Grippers bolt to this piece, which turns under a palletizing robot's wrist. Its tool face lies 33 mm below the reducer's output face.
- Gripper side: 250 mm face, at least 9 mm high; 100 mm recess, 10 deep; twelve M12, 18 deep, on a 200 circle, one in line with the dowel; a 10 mm dowel hole 80 mm from the centre.
- Reducer output, angles from the gripper's dowel, counter-clockwise seen from above: 196 mm across; twelve M10 on a 160 circle, in fours 20° apart round 45°, 165° and 285°; an 8 mm pin hole at radius 62, 165°; four grease plugs to reach, at radius 60 from 25°.
- A tube's flange, 98 mm across and 6 thick, sits against the output at the centre.
- The fixed case starts at radius 106 and stands 1 mm below the output face. A groove lies inside it, 7 mm deep from the output face.
- 500 kg payload, 2,450 N m peak torque, dust.
- 300 a year.

Gripper and reducer both need round, concentric seats, so this is a disc turned from C45 and drilled. Steel also keeps the M12 threads sound through many gripper changes.

A 5 mm deep pilot slips over the reducer's 196 mm output and centres the flange. Its 208 mm collar runs in the case's groove with 2 mm to spare all round. Further out the disc lies 5 mm below the case, so nothing rubs.

Twelve M10 screws carry the torque by friction: 12 × 40 kN × 0.12 × 0.08 m = 4.6 kN m, against 2.45. A relieved pin only sets the angle. The heads are sunk by 14 mm, so the gripper sits flat.

The 100 mm bore goes right through, which makes the gripper's recess and the room for the tube's flange in one cut. Four 9 mm holes lead to the grease plugs. The M12 holes are blind, with about 3 mm of steel left behind them at the thinnest place, so grit can't get through.

The part in FreeCAD (millimetres):

```python
"""Tool flange. z points up, from an origin 300 above the tool face, so the reducer's output face is at -267; x points to the gripper's dowel."""

import math
import FreeCAD as App
import Part
from FreeCAD import Vector

TOOL_Z = -300


def polar(radius, degrees):
    return radius * math.cos(math.radians(degrees)), radius * math.sin(math.radians(degrees))


def circle(radius, angles):
    return [polar(radius, a) for a in angles]


T_CARRIER_Z = -267
T_PILOTS = (196, 216)
DIAMOND_PINS = {20: (14, 12, 12), 12: (10, 6, 9), 10: (10, 6, 9), 8: (10, 6, 9)}  # DIN 6321 C by the head's diameter: its height, the shank's diameter and length
TAP_DRILL = {3: 2.5, 4: 3.3, 5: 4.2, 6: 5, 8: 6.8, 10: 8.5, 12: 10.2, 16: 14, 20: 17.5, 24: 21}
CLEARANCE = {3: 3.4, 4: 4.5, 5: 5.5, 6: 6.6, 8: 9, 10: 11, 12: 13.5, 16: 17.5, 20: 22}
HEAD = {3: 5.5, 4: 7, 5: 8.5, 6: 10, 8: 13, 10: 16, 12: 18, 16: 24, 20: 30}
POINT = 140


def evenly(count, first=0):
    return [first + k * 360 / count for k in range(count)]


def groups(first, offsets):
    return [a + o for a in evenly(3, first) for o in offsets]


T_CARRIER_SCREWS = circle(80, groups(45, (-30, -10, 10, 30)))
T_CARRIER_DOWEL, T_DRAINS = circle(62, [165]), circle(60, evenly(4, 25))


def spots(at, points, z=0):
    return [at * App.Placement(Vector(u, v, z), App.Rotation()) for u, v in points]


FLIP = App.Rotation(Vector(1, 0, 0), 180)


def spun(points):
    """Corners (radius, z), revolved about z."""
    corners = [Vector(r, 0, z) for r, z in points]
    section = Part.Face(Part.makePolygon(corners + corners[:1]))
    return section.revolve(Vector(0, 0, 0), Vector(0, 0, 1), 360)


def hole_form(d, depth, thread=0, sink=None):
    core = TAP_DRILL[d] if thread else d
    points = [(0, 0), (sink[0] / 2, 0), (sink[0] / 2, -sink[1]), (d / 2, -sink[1])] if sink else [(0, 0), (d / 2, 0)]
    points += [(d / 2, -thread), (core / 2, -thread)] if thread else []
    return spun(points + [(core / 2, -depth), (0, -depth - core / 2 / math.tan(math.radians(POINT / 2)))])


def drilled(places, d, depth, thread=0, sink=None):
    form = hole_form(d, depth, thread, sink)
    return [form.transformed(at.toMatrix()) for at in places]


def cleared(places, size, thick, sunk=0):
    return drilled(places, CLEARANCE[size], thick + 1, sink=(HEAD[size] + (2 if size > 6 else 1), sunk) if sunk else None)


def diamond_hole(at, d):
    _, shank, length = DIAMOND_PINS[d]
    return drilled([at], shank, length + 3)


TOOL_FACE = App.Placement(Vector(0, 0, TOOL_Z), FLIP)  # 250 across over 9, recess 100, 12 x M12 on 200, dowel 10 H7 at 80


def mirrored(points):
    return [(u, -v) for u, v in points]


shoulder = TOOL_Z + 9
step = shoulder + 18
top = step + 11
pilot = T_PILOTS[0] / 2

outside = [
    (124, TOOL_Z), (125, TOOL_Z + 1), (125, shoulder),
    (129, shoulder), (130, shoulder + 1), (130, step - 1), (129, step),
    (104, step), (104, top - 1), (103, top),
]
inside = [
    (51, TOOL_Z), (50, TOOL_Z + 1), (50, T_CARRIER_Z - 1), (51, T_CARRIER_Z),
    (pilot, T_CARRIER_Z), (pilot, top - 0.5), (pilot + 0.5, top),
]
piece = spun(outside + inside[::-1])

thick = T_CARRIER_Z - TOOL_Z
holes = [
    *drilled(spots(TOOL_FACE, circle(100, evenly(12))), 12, 23.5, 18),
    *drilled(spots(TOOL_FACE, [(80, 0)]), 10, 11),
    *cleared(spots(TOOL_FACE, mirrored(T_CARRIER_SCREWS)), 10, thick, sunk=14),
    *diamond_hole(App.Placement(Vector(*T_CARRIER_DOWEL[0], T_CARRIER_Z), App.Rotation()), 8),
    *cleared(spots(TOOL_FACE, mirrored(T_DRAINS)), 8, thick),
]

result = piece.cut(holes).removeSplitter()
Part.show(result)
```
